A walking toy dog needs its left front leg, with paw. The drive carries it round a 3 mm radius and swings it 12° each way, 88 times a minute.

Measure sideways from the dog's middle plane, and up and down from the leg's own axis. The leg fits on a stub 6.5 mm square, with corners rounded to about 8 mm, from 22.5 to 28.4 mm out. The stub has a 1.85 mm hole down its middle for a tapping screw 2.3 × 8 with a 4.4 mm head. The axis should run 44 mm above the floor when the paw is down.

The shoulder moves in a recess whose floor is 20.1 mm out. At that floor the recess's edge is 14.6 mm above the orbit's centre, 17.6 mm ahead and 18 mm behind. Under the belly there is room inward.

Tests: 90 N outward along the axis, and 67 N on the paw, 34 mm below the axis, both outward and forward. Hard indoor floors; 200,000 a year.

The forward pull on the paw decides the joint: 67 N × 34 mm = 2.3 N m, which a screw alone can't hold against turning. A square socket, 6.56 mm wide and 5.8 mm deep, takes it. An 11 mm boss surrounds the socket, and 1 mm ribs carry the load from there into the shell. The screw's head sits on 1.5 mm of solid floor, down a hole that is 7.5 mm across there and widens outward.

The leg is injection moulded in ABS for gloss and toughness. Shin and shoulder are open toward the dog, with a wall of about 1.2 mm on the outer face and up to 1.8 mm at the sides. The paw is open underneath. This keeps thick sections, which would sink, to a few small places.

The inner rim stops 20.4 mm out. That leaves 0.3 mm to the recess floor, on which it bears when the paw is pulled sideways. Below the belly the paw widens inward for a broader sole.

The sole's rim curves at 170 mm radius, so contact shifts gradually near mid stroke. At the ends the leg stands on toe or heel.

CAD program (build123d, mm):

```python
"""Front leg left."""

import functools
import math
from build123d import *

WALL = 1.5
DRAFT, PILOT_DRAFT = 1, 0.6  # degrees
CLEAR_D = 2.5
WEB = 1
FRONT_LEG = [
    (-44.5, -21.3, 10.5, 11, 37.3, 0.15, 0.1),
    (-40, -21.8, 12.5, 10.5, 39, 0.15, 0.1),
    (-34, -20.5, 10.5, 11.5, 38, 0.15, 0.1),
    (-32, -14.5, 9, 15.5, 36, 0.15, 0.05),
    (-31, -8, 8, 17, 34, 0.1, 0),
    (-26, -7, 7.5, 16, 33.5, 0.1, 0),
    (-18, -6.5, 8, 15, 34, 0.1, 0),
    (-10.5, -12, 12, 14, 37.5, 0.1, 0),
    (-1, -14.5, 15, 13, 39, 0.1, 0),
    (8, -11, 12.5, 13.5, 35.5, 0.1, 0),
    (11, -3.5, 6.5, 18, 28.5, 0.1, 0),
    (11, 1.5, 1.5, 24, 24, 0.1, 0),
]
REAR_LEG = [
    (-43, -25.5, 12.5, 13.5, 37.5, 0.15, 0.1),
    (-37.5, -26.5, 13.5, 12.5, 39, 0.15, 0.1),
    (-31, -25, 11, 13, 38, 0.15, 0.1),
    (-28, -18, 7.5, 15.5, 36.5, 0.15, 0.05),
    (-27.5, -9.5, 7, 17, 35, 0.1, 0),
    (-24, -8.5, 7, 16, 35, 0.1, 0),
    (-19.5, -9.5, 8.5, 15, 35.5, 0.1, 0),
    (-10, -14.2, 15, 13.5, 37.5, 0.1, 0),
    (3, -16.8, 19, 12.5, 39, 0.1, 0),
    (15, -12.3, 15.3, 13.5, 36.5, 0.1, 0),
    (19.2, -4.5, 7, 18, 30, 0.1, 0),
    (19.2, 1, 1, 24, 24, 0.1, 0),
]
LEG_PARTING, LEG_INNER, LEG_WALL, ANKLE_ROW = 24, 20.4, 1.2, 4
LEGS = {"front": (FRONT_LEG, (0, -43.8), 170, 37.6), "rear": (REAR_LEG, (-2, -42.2), 110, 38.1)}
TOE_PITCH, TOE_MIDDLE, TOE_DEPTH, TOE_WIDTH = 8.5, 24.7, 1.1, 1.3
LEG_HOLE_D = 7.5
LEG_SEAT, LEG_BOSS_D = 29.9, 11  # under the screw's head, and round the stub's square
LEG_RIBS = [(-20, 20), (-11, 20)]  # from the boss, across and up the leg
HIP_STUB_D = 8.6
STUB_SQUARE = 6.5
STUB_LEVELS = (22.5, 28.4)


def post(at, d, tip, root, mode=Mode.ADD, draft=DRAFT):
    """A round post or cored hole along Z, d across at its tip and growing toward its root."""
    with Locations(Plane((*tuple(at)[:2], tip), z_dir=(0, 0, root - tip))):
        length, upright = abs(root - tip), (Align.CENTER, Align.CENTER, Align.MIN)
        if draft:
            Cone(d / 2, d / 2 + length * math.tan(math.radians(draft)), length, align=upright, mode=mode)
        else:
            Cylinder(d / 2, length, align=upright, mode=mode)


def bore(at, d, mouth, end, lead=0.0):
    """A hole of one size along Z, with a lead-in chamfer at its mouth."""
    post(at, d, mouth, end, Mode.SUBTRACT, draft=0)
    if lead:
        post(at, d, mouth + math.copysign(lead, end - mouth), mouth, Mode.SUBTRACT, draft=45)


def rib(xs, ys, tip, root, mode=Mode.ADD, draft=DRAFT, at=Location()):
    """A rib or pocket along Z that spans xs and ys at its tip and grows toward its root."""
    grow = 2 * abs(root - tip) * math.tan(math.radians(draft))
    middle, size = (sum(xs) / 2, sum(ys) / 2), (abs(xs[1] - xs[0]), abs(ys[1] - ys[0]))
    ends = [Pos(*middle, z) * Wire.make_rect(size[0] + more, size[1] + more) for z, more in ((tip, 0), (root, grow))]
    add(at * (Solid.make_loft(ends, ruled=True) if draft else Solid.extrude(Face(ends[0]), (0, 0, root - tip))), mode=mode)


def block(xs, ys, zs, mode=Mode.ADD, at=Location()):
    rib(xs, ys, *zs, mode=mode, draft=0, at=at)


def around(middle, size):
    return middle - size / 2, middle + size / 2


def blend(rows, share):
    """The row at share (0 to 1) of the cubic spline that has rows as its control points."""
    spans = len(rows) - 3
    knots, at = [0, 0, 0, *range(spans + 1), spans, spans, spans], min(max(share, 0), 1) * spans
    first = min(int(at), spans - 1)
    near = list(rows[first : first + 4])
    for level in (1, 2, 3):
        for k in range(3, level - 1, -1):
            part = (at - knots[first + k]) / (knots[first + k + 4 - level] - knots[first + k])
            near[k] = [a + (b - a) * part for a, b in zip(near[k - 1], near[k])]
    return near[3]


def oval(turn, fullness):
    """A point of the unit oval: an ellipse at fullness 0, nearly square at 0.5."""
    cos, sin = math.cos(turn), math.sin(turn)
    return cos * (1 + fullness * sin * sin), sin * (1 + fullness * cos * cos)


def stretch(unit, low, middle, high):
    return middle + unit * (high - middle if unit > 0 else middle - low)


def ease(share):
    share = min(max(share, 0), 1)
    return share * share * (3 - 2 * share)


def steps(start, end, count):
    return [start + (end - start) * k / count for k in range(count + 1)]


def sunk(form, share, turn, depth):
    """The point of a form, moved inward by depth."""
    if not depth:
        return form(share, turn)
    along = form(min(share + 1e-3, 1), turn) - form(max(share - 1e-3, 0), turn)
    across = form(share, turn + 1e-2) - form(share, turn - 1e-2)
    return form(share, turn) - across.cross(along).normalized() * depth


def levelled(ring):
    middle = sum(ring, Vector()) / len(ring)
    normal = sum(((a - middle).cross(b - middle) for a, b in zip(ring, ring[1:] + ring[:1])), Vector()).normalized()
    return [point - normal * (point - middle).dot(normal) for point in ring]


def skin(form, shares, turns):
    """A solid lofted through closed sections of a form."""
    rings = [[form(share, turn) for turn in turns[:-1]] for share in shares]
    rings[0], rings[-1] = levelled(rings[0]), levelled(rings[-1])
    return Solid.make_loft([Wire([Edge.make_spline(ring, periodic=True, parameters=turns)]) for ring in rings])


def leg_form(rows, share, turn):
    height, front, rear, inner, outer, fullness, taper = blend(rows, share)
    out, back = oval(turn, fullness)
    return Vector(stretch(back, front, (front + rear) / 2, rear), height, stretch(out * (1 - taper * back), inner, LEG_PARTING, outer))


def toed_form(rows, share, turn):
    """A leg with two grooves between its toes, which run out on top of the paw."""
    plain = functools.partial(leg_form, rows)
    groove = sum(math.exp(-(((plain(share, turn).Z - z) / TOE_WIDTH) ** 2)) for z in around(TOE_MIDDLE, TOE_PITCH))
    point = sunk(plain, share, turn, TOE_DEPTH * groove * ease((0.26 - share) / 0.11) * (math.sin(turn) < 0))
    return Vector(point.X, rows[0][0], point.Z) if share == 0 else point


@functools.cache
def leg_skin(which):
    toes = steps(-2.3, -0.85, 20)
    turns = steps(-math.pi, toes[0], 5)[:-1] + toes + steps(toes[-1], math.pi, 20)[1:]
    return skin(functools.partial(toed_form, LEGS[which][0]), steps(0, 0.995, 40), turns)


def leg_hollow(which, wall):
    """The room in shin and shoulder, open toward the dog's middle."""
    rows = LEGS[which][0][ANKLE_ROW:]
    rim = wall + 0.6
    floor, top, middle = rows[0][0] + 0.6, rows[-1][0] - wall - 0.4, (rows[-1][1] + rows[-1][2]) / 2
    shrunk = [(floor, rows[1][1] + rim, rows[1][2] - rim, 0, rows[1][4] - wall, 0.1, 0)]
    shrunk += [(z - rim * (z > 4) * 0.6, front + rim, rear - rim, 0, outer - wall, 0.1, 0) for z, front, rear, _, outer, *_ in rows[1:-2]]
    shrunk += [(top, rows[-2][1] + rim / 2, rows[-2][2] - rim / 2, 0, rows[-2][4] - wall / 2, 0.1, 0), (top, middle, middle, 0, LEG_PARTING, 0.1, 0)]
    sections = []
    for share in steps(0, 0.98, 20):
        arc = [leg_form(shrunk, share, turn) for turn in steps(-math.pi / 2, math.pi / 2, 12)]
        mouth = [end + Vector(way * 0.2, 0, -10) for end, way in ((arc[-1], 1), (arc[0], -1))]
        opened = [Vector(p.X, p.Y + (LEG_PARTING - p.Z) * 0.03 * (2 * (p.Y - floor) / (top - floor) - 1), p.Z) for p in arc + mouth]
        corners = [*opened[-3:], opened[0]]
        sections.append(Wire([Edge.make_spline(opened[:-2], parameters=list(range(13))), *map(Edge.make_line, corners, corners[1:])]))
    return Solid.make_loft(sections)


def paw_hollow(which, wall):
    """The room in the paw, open underneath."""
    rows = LEGS[which][0]
    sole, front, rear, inner, outer, *shape = rows[0]
    roof, middle = rows[3][0] - wall, (front + rear) / 2
    levels = [(sole - 1, wall - 0.4), (sole + 4, wall - 0.1), (roof - 1.8, wall + 0.2), (roof, wall + 5)]
    shrunk = [(z, front + by + 0.6 * TOE_DEPTH, rear - by, inner + by, outer - 0.6 * by, *shape) for z, by in levels] + [(roof, middle, middle, LEG_PARTING, LEG_PARTING, *shape)]
    return skin(functools.partial(leg_form, shrunk), steps(0, 0.9, 14), steps(-math.pi, math.pi, 24))


def under_sole(which, lift=0.0):
    """All that lies under the rocker sole."""
    _, (y, z), radius, _ = LEGS[which]
    with BuildPart() as under:
        with BuildSketch(Plane.XY.offset(-10)):
            with Locations((y, z)):
                Rectangle(110, 60)
            with Locations((y, z + lift + radius)):
                Circle(radius, mode=Mode.SUBTRACT)
        extrude(amount=70)
    return under.part


def leg(which):
    """A left leg about the axis of its screw."""
    rows, _, _, mouth = LEGS[which]
    with BuildPart() as room:
        add(leg_hollow(which, LEG_WALL))
        post((0, 0), LEG_BOSS_D, STUB_LEVELS[0] + 0.1, 42, Mode.SUBTRACT, draft=PILOT_DRAFT)
        for turn, ends in zip((0, 90), LEG_RIBS):
            rib(ends, around(0, WEB), LEG_PARTING + 1, 42, Mode.SUBTRACT, draft=PILOT_DRAFT, at=Rot(0, 0, turn))
    with BuildPart() as part:
        add(leg_skin(which))
        add(under_sole(which), mode=Mode.SUBTRACT)
        add(paw_hollow(which, WALL), mode=Mode.SUBTRACT)
        block((-30, 30), (rows[ANKLE_ROW][0] + 0.4, 30), (0, LEG_INNER), Mode.SUBTRACT)
        add(room.part, mode=Mode.SUBTRACT)
        post((0, 0), LEG_HOLE_D, LEG_SEAT, 42, Mode.SUBTRACT, draft=1.5)
        post((0, 0), LEG_HOLE_D, mouth - 1.3, mouth + 1, Mode.SUBTRACT, draft=30)
        with BuildPart(mode=Mode.SUBTRACT):
            rib(around(0, STUB_SQUARE + 0.06), around(0, STUB_SQUARE + 0.06), STUB_LEVELS[1], STUB_LEVELS[0])
            post((0, 0), HIP_STUB_D - 0.3, STUB_LEVELS[1], STUB_LEVELS[0], Mode.INTERSECT)
        bore((0, 0), CLEAR_D, LEG_SEAT, STUB_LEVELS[1])
    return part.part


@functools.cache
def make_front_leg_left():
    return leg("front")


result = make_front_leg_left()
```
